Between a toy motor's first reduction and its output gear we need one intermediate wheel on a fixed 2 mm steel pin, turning at about 740 rpm in grease. Heights count from the post that it stands on: a 10-tooth pinion of module 0.5, 11.4 mm away, drives it between 5.4 and 10.5 mm and must be slowed 3.6 times, and a 30-tooth gear of module 0.8, 16.8 mm away, takes the power between 1 and 3.9 mm, rises by 0.6 mm when its clutch slips, and loads the teeth with 3.2 N at most. Both have 20 degree involute teeth, the pinion's shifted outward by 0.3 of a module and the 30-tooth gear's inward by as much. A stub closes the pin at 10.6 mm, and the driving pinion carries a 17.6 mm disc from 10.5 mm up; the design should suit 150,000 a year.

The ratio and the distances settle the teeth: 36 of module 0.5 against the 10-tooth pinion, and 12 of module 0.8 against the 30-tooth gear, 0.8 x (12 + 30)/2 = 16.8 mm away. I mould both in one piece of acetal, so no joint has to carry torque between them and the bore needs no bush.

The small gear is 5.8 mm long. That covers the output gear also when it rises, and keeps the large wheel above it. Its teeth are shifted outward by 0.3 of a module, which thickens their roots. At 3.2 N over 2.8 mm of width they see about 5 MPa.

The large wheel is 2.5 mm wide, enough for its lower force. A 4.2 mm hub on top brings the length to 10 mm, so the gear can't tilt much on its pin. The bore is 2.15 mm. The stub leaves about 0.6 mm over the hub, where the gate's mark stays clear.

The model, in build123d:

```python
"""Idler gear."""

import math
from build123d import *

RIB_DRAFT = 0.6
PIN_D = 2.0
PLAY = 0.15
RUN_D = PIN_D + PLAY
SECOND = (0.5, 10, 36)
THIRD = (0.8, 12, 30)
SHIFT, BACKLASH = 0.3, 0.2  # in modules
IDLER_Z = 37.5
IDLER_STEP = 43.3
IDLER_H = 10


def sin(degrees):
    return math.sin(math.radians(degrees))


def cos(degrees):
    return math.cos(math.radians(degrees))


def tan(degrees):
    return math.tan(math.radians(degrees))


def polar(radius, angle):
    return radius * cos(angle), radius * sin(angle)


def turned(*points, arc=360):
    """A profile (radius, z), turned about z."""
    return Solid.revolve(Face(Wire.make_polygon([(r, 0, z) for r, z in points])), arc, Axis.Z)


def peg(d, root, tip, at=(0, 0), draft=RIB_DRAFT):
    """A drafted boss or core pin along z, d across at its tip."""
    return Pos(*at) * turned((0, root), (d / 2 + abs(tip - root) * tan(draft), root), (d / 2, tip), (0, tip))


def bore(d, mouth, floor, at=(0, 0), lead=0.3):
    """A straight hole along z with a lead-in at its mouth."""
    way = math.copysign(lead, floor - mouth)
    return Pos(*at) * turned((0, mouth - way), (d / 2 + lead, mouth - way), (d / 2 + lead, mouth), (d / 2, mouth + way), (d / 2, floor), (0, floor))


def half_tooth(module, teeth, shift, radius):
    """Half the angle that a 20 degree involute tooth takes up at that radius."""
    involute = lambda a: math.tan(a) - a
    base = module * teeth / 2 * cos(20)
    return math.degrees((math.pi / 2 + 2 * shift * tan(20) - BACKLASH / 2) / teeth + involute(math.radians(20)) - involute(math.acos(min(base / radius, 1))))


def spur(module, teeth, z0, z1):
    """A spur gear with a tooth on +x; pinions are shifted out and their wheels in."""
    shift = SHIFT if teeth < 17 else -SHIFT
    pitch = module * teeth / 2
    root, tip = pitch + (shift - 1.2) * module, pitch + (shift + 0.9) * module
    start = max(root, pitch * cos(20))
    flank = [(r, half_tooth(module, teeth, shift, r)) for r in (start, (start + tip) / 2, tip)]
    edges = []
    for k in range(teeth):
        up, down = ([Vector(*polar(r, k * 360 / teeth + hand * a), z0) for r, a in flank] for hand in (-1, 1))
        feet = [Vector(*polar(root, angle), z0) for angle in (k * 360 / teeth - flank[0][1], k * 360 / teeth + flank[0][1], (k + 1) * 360 / teeth - flank[0][1])]
        edges += [Edge.make_three_point_arc(*up), Edge.make_line(up[2], down[2]), Edge.make_three_point_arc(*down[::-1]), Edge.make_line(feet[1], feet[2])]
        if start > root:
            edges += [Edge.make_line(feet[0], up[0]), Edge.make_line(down[0], feet[1])]
    return Solid.extrude(Face(Wire(edges)), (0, 0, z1 - z0))


step = IDLER_STEP - IDLER_Z
with BuildPart() as gear:
    add([spur(THIRD[0], THIRD[1], 0, step), spur(SECOND[0], SECOND[2], step, step + 2.5), peg(4.2, step + 2.5, IDLER_H)])
    add(bore(RUN_D, 0, IDLER_H + 1), mode=Mode.SUBTRACT)

result = gear.part
```
